- Two of these locate a robot's cast base on its steel pedestal, so that a replaced robot finds its old position.
- Each surrounds an M24 bolt, which needs a 26 mm hole.
- Datum: the joint face. Below it, the pedestal has a bore of 36 mm, 12 mm deep. Above it, the base has a bore of 36 mm, 14 mm deep.
- The sleeve stays in the pedestal when the base is lifted off.
- The two stand 635 mm apart. If the bolts' friction were lost, they would take the waist drive's peak of 12.2 kN m between them.
- The base comes down on a crane, guided by hand.
- 400 a year.

A sleeve round the bolt locates without needing extra holes in either neighbour. It is turned from C45 bar, 24 mm long, half in each part.

The lower half is 36.05 mm and presses into the pedestal, so it stays there. The upper half is 35.94 mm, which leaves 0.06 mm for the base to slide on. Its last 4 mm taper to 33 mm, because a casting on a crane arrives a millimetre or so off.

The 26 mm bore leaves a 5 mm wall. The drive's peak gives 12,200 / 0.635 = 19 kN on each sleeve. Over 484 mm² of ring that is 40 MPa in shear, so C45 needs no hardening.

CAD program (CadQuery, mm):

```python
"""Guide sleeve."""

import cadquery as cq

LEAD = 0.8  # lead-in chamfer of bores and shaft ends
PRESS = 0.05  # a pressed shaft is so much larger than its bore
SLIP = 0.06  # a pilot is so much smaller than its bore
CLEARANCE = {3: 3.4, 4: 4.5, 5: 5.5, 6: 6.6, 8: 9, 10: 11, 12: 13.5, 16: 17.5, 20: 22, 24: 26}  # ISO 273, medium
GUIDE, GUIDE_DEPTH = 36, 12  # two guide sleeves round foundation bolts locate the base


def turned(outside, inside):
    """A round piece from its outside and its bore, each (diameter, z) from the bottom up."""
    section = [(d / 2, z) for d, z in [*outside, *inside[::-1]]]
    return cq.Workplane("XZ").polyline(section).close().revolve(360, (0, 0), (0, 1))


def eased(d, z0, z1, lead=LEAD):
    """One diameter with a lead-in at both ends; a bore takes a negative lead."""
    return [(d - 2 * lead, z0), (d, z0 + abs(lead)), (d, z1 - abs(lead)), (d - 2 * lead, z1)]


GUIDE_OUTLINES = (
    [
        (GUIDE - 2 * LEAD, -GUIDE_DEPTH),
        (GUIDE + PRESS, 1 - GUIDE_DEPTH),
        (GUIDE + PRESS, -1),
        (GUIDE - SLIP, 0),
        (GUIDE - SLIP, GUIDE_DEPTH - 4),
        (GUIDE - 3, GUIDE_DEPTH),
    ],
    eased(CLEARANCE[24], -GUIDE_DEPTH, GUIDE_DEPTH, -0.5),
)

result = turned(*GUIDE_OUTLINES)
```
